Close the rear of the motor in a robot's shoulder joint and hold the shaft's rear bearing. The datum is the joint's axis and the end face of the motor carrier; z runs to the rear.

- Carrier: 118 mm outside, bore 102.04 mm, three M3 threads on a 110 mm circle at 30°, 150° and 270°. Windings end at z = −3.5.
- Bearing: 42 mm outside, 7 mm wide, from z = −2 to 5. A shim of about 1.45 mm behind it sets the end play. Allow 300 N of thrust.
- Brake: seats at z = 8 on three M3 at 32 mm radius (0°, 120°, 240°); it holds 3.6 N m.
- Circuit board pillars: three M3 at 41.5 mm radius (90°, 210°, 330°).
- The motor's leads leave through a 20 mm notch in the carrier at 180° and must pass you to the rear.

The finished core slides into a 119 mm bore, leads included. 300 a year.

The bearing has to run true to the motor's bore, so this is a turned part: spigot and bearing seat are cut in one chucking. 6061-T6 is light, and takes the M3 threads directly.

A spigot of 102.01 mm, 2 mm long, sits in the carrier's bore and stays 1.5 mm clear of the windings. It centres the plate: 102.04 − 102.01 = 0.03 mm of play puts the seat at most 0.015 mm off the motor's axis. A spigot of 101.92 mm would go in more easily, but its 0.12 mm of play would let the bearing sit 0.06 mm off. The flange is 118 mm across and 8 mm thick, which puts its rear face where the brake needs it.

The seat is 42.02 mm, so the bearing slides in. It is 8.5 mm deep: 7 for the bearing and 1.5 for the shim, which leaves 0.05 mm of end play. Behind it stands a 1.5 mm lip with a 38 mm bore. At 300 N the lip's root sees 300/(π × 42 × 1.5) = 1.5 N/mm² of shear.

The six M3 threads run right through plate and spigot, 10 mm. A notch 20 mm wide and 8 mm deep in the rim lets the leads lie inside the 118 mm outline; its inner corners are rounded to 3.5 mm, for the cutter and the insulation.

The model, in build123d:

```python
"""Shoulder bearing plate. z runs to the rear, and the carrier's end face is at z = 99.5."""

import math
from types import SimpleNamespace as Sizes
from build123d import *

CLEAR = {3: 3.4, 4: 4.5, 5: 5.5, 6: 6.6, 8: 9}
PITCH = {2: 0.4, 3: 0.5, 4: 0.7, 5: 0.8, 6: 1, 8: 1.25}
RING_T = 2.5
LAP = 3
FIT = 0.02
PILOT_PLAY = 0.03  # of the spigot in the carrier's bore, on the diameter
RING_GRIP = 0.5


def seam(r, width, screw, length, count, wall, deep, turns):
    return Sizes(r=r, width=width, screw=screw, length=length, count=count, turns=turns, free=r - RING_GRIP,
                 nose=r - RING_T, socket=r - RING_T - wall, floor=-width / 2 - deep, tip=width / 2 + LAP)


SEAM_L = seam(78, 12, 5, 16, 12, 5, 1, True)
BEARING_W = 7
BEARING_LIP = 1.5
SHIM_ROOM = 1.5
SPIGOT = 2
BOARD_T = 1.6
PILLAR_ANGLE = 90
PLATE_SCREW_ANGLE = 30


def module(**given):
    """A joint's sizes, with the levels of its stack."""
    m = Sizes(**given)
    m.mouth = m.seam.width / 2 + 0.25
    m.gear_z = m.seam.tip + 1 + m.gear_screw
    m.seal_z = m.gear_z + 0.5 - m.core.seal[2]
    m.carrier_z = m.gear_z + m.gear_t
    m.seat_z = m.carrier_z + m.flange_t
    m.wall_z = m.carrier_z + BEARING_LIP + BEARING_W
    m.stack_z = m.wall_z + 1.5 + m.winding
    m.stator_top = m.stack_z + m.stack + m.winding
    m.plate_z = m.stator_top + 1.5 + SPIGOT
    m.brake_z = m.plate_z - SPIGOT + BEARING_W + SHIM_ROOM + BEARING_LIP
    m.encoder_z = m.brake_z + m.brake_h
    m.board_z = m.brake_z + m.pillars[0]
    m.boss_z = m.board_z + BOARD_T + m.pillars[1]
    return m


WIDE = Sizes(name="Large", shaft=30, bore=24, tube=(22, 2.5), bearing=42, bearing_name="61806", tail=(20, 27), tail_name="61704", seal=(26, 34, 4),
             brake_r=37, brake_bolts=32, pillar_r=41.5, disc_r=46, board_r=50, board_flat=45,
             plugs={"J1": (-19, 27), "J2": (30, -2), "J3": (-30, 0), "J4": (-36, 25), "J5": (25, 32), "J6": (19, 19), "J7": (28, 19), "J8": (-16, 39)},
             bus=("+48V",) * 3 + ("GND",) * 3, phases="UUUVVVWWW")
LARGE = module(name="Shoulder", seam=SEAM_L, core=WIDE, belly=81, top=74, length=197, wall=5.5, branch_z=87, branch_x=103, blend=12, cut_z=150, shelf=13,
               gear_r=71, gear_t=32, gear_bolts=66, gear_screw=5, gear_length=50, out_r=58, out_bolts=50, out_screw=6, out_length=25, spline_r=41, flange_t=8,
               barrel_r=59, stator_r=51, rotor_r=30, stack=25, winding=7, notch=20, brake_h=27, pillars=(45, 35), ratio=120)
FLIP = Rot(180, 0, 0)
DRILLED = []  # the hole table of what has been built, for the machines' programs


def polar(r, angle, z=0):
    return Vector(r * math.cos(math.radians(angle)), r * math.sin(math.radians(angle)), z)


def circle_of(r, count, z, start=0, up=True):
    """Places on a bolt circle."""
    return [Pos(polar(r, start + 360 * k / count, z)) * (Location() if up else FLIP) for k in range(count)]


def section(*corners):
    """A closed outline; a third number at a corner is its chamfer."""
    points = []
    for before, here, after in zip(corners[-1:] + corners[:-1], corners, corners[1:] + corners[:1]):
        at = Vector(here[:2])
        points += [at + (Vector(side[:2]) - at).normalized() * here[2] for side in (before, after)] if len(here) > 2 else [at]
    with BuildSketch() as outline:
        Polygon(*[(p.X, p.Y) for p in points], align=None)
    return outline.sketch


def turned(outline, place=Location(), mode=Mode.ADD):
    """Revolves an outline of radius and height about the place's z."""
    revolve(place * (Plane.XZ * outline), Axis.Z.located(place), mode=mode)


def block(xs, ys, zs, mode=Mode.ADD):
    with Locations((sum(xs) / 2, sum(ys) / 2, sum(zs) / 2)):
        Box(abs(xs[1] - xs[0]), abs(ys[1] - ys[0]), abs(zs[1] - zs[0]), mode=mode)


def drill(places, d, depth, tap=False, blind=False, sink=0, counterbore=None, ream=False, pitch=None):
    """Holes that go down from each place: plain, tapped, countersunk, counterbored (diameter, depth) or reamed."""
    pitch = pitch or PITCH.get(d)
    core = d - pitch if tap else d
    drilled = depth + (3 * pitch if tap else 1 if ream else 0) * blind
    if sink:
        mouth = [(sink / 2 + 1, 1), (d / 2, (d - sink) / 2)]
    elif counterbore:
        mouth = [(counterbore[0] / 2, 0.5), (counterbore[0] / 2, -counterbore[1]), (d / 2, -counterbore[1])]
    else:
        mouth = [(d / 2, 0.5)]
    end = [(d / 2, -depth)] + [(core / 2, -depth)] * blind if tap or not blind else []
    end += [(core / 2, -drilled), (0, -drilled - 0.3 * core)] if blind else [(0, -depth)]
    with BuildPart() as hole:
        turned(section((0, mouth[0][1]), *mouth, *end))
    with Locations(*places):
        add(hole.part, mode=Mode.SUBTRACT)
    DRILLED.extend(Sizes(at=place.position, along=-Plane(place).z_dir, d=d, core=core, depth=depth, drilled=drilled,
                         tap=tap, pitch=pitch, blind=blind, sink=sink, counterbore=counterbore, ream=ream) for place in places)


def plate_bolts(m, z):
    return circle_of((m.stator_r + m.barrel_r) / 2, 3, z, PLATE_SCREW_ANGLE)


NOTCH_R = 3.5


def bearing_plate_section(m):
    seat, lip, low = m.core.bearing / 2 + FIT / 2, m.core.bearing / 2 - 2, m.plate_z - SPIGOT
    pilot = m.stator_r + FIT - PILOT_PLAY / 2
    return section((seat, low, 0.3), (pilot, low, 0.3), (pilot, m.plate_z), (m.barrel_r, m.plate_z), (m.barrel_r, m.brake_z, 0.3),
                   (lip, m.brake_z), (lip, m.brake_z - BEARING_LIP), (seat, m.brake_z - BEARING_LIP))


m = LARGE

thick = m.brake_z - m.plate_z
bore = m.stator_r + FIT  # the carrier's; the notch goes no deeper, so it stays clear of the spigot
with BuildPart() as plate:
    turned(bearing_plate_section(m))
    block((-m.barrel_r - 1, -bore), (-m.notch / 2, m.notch / 2), (m.plate_z, m.brake_z), Mode.SUBTRACT)  # the motor's leads lie here on the way into the housing
    fillet([edge for edge in plate.edges().filter_by(Axis.Z) if abs(edge.center().X + bore) < 0.01], NOTCH_R)
    drill(plate_bolts(m, m.brake_z), CLEAR[3], thick)
    drill(circle_of(m.core.brake_bolts, 3, m.brake_z) + circle_of(m.core.pillar_r, 3, m.brake_z, PILLAR_ANGLE), 3, thick + SPIGOT, tap=True)

result = plate.part
```
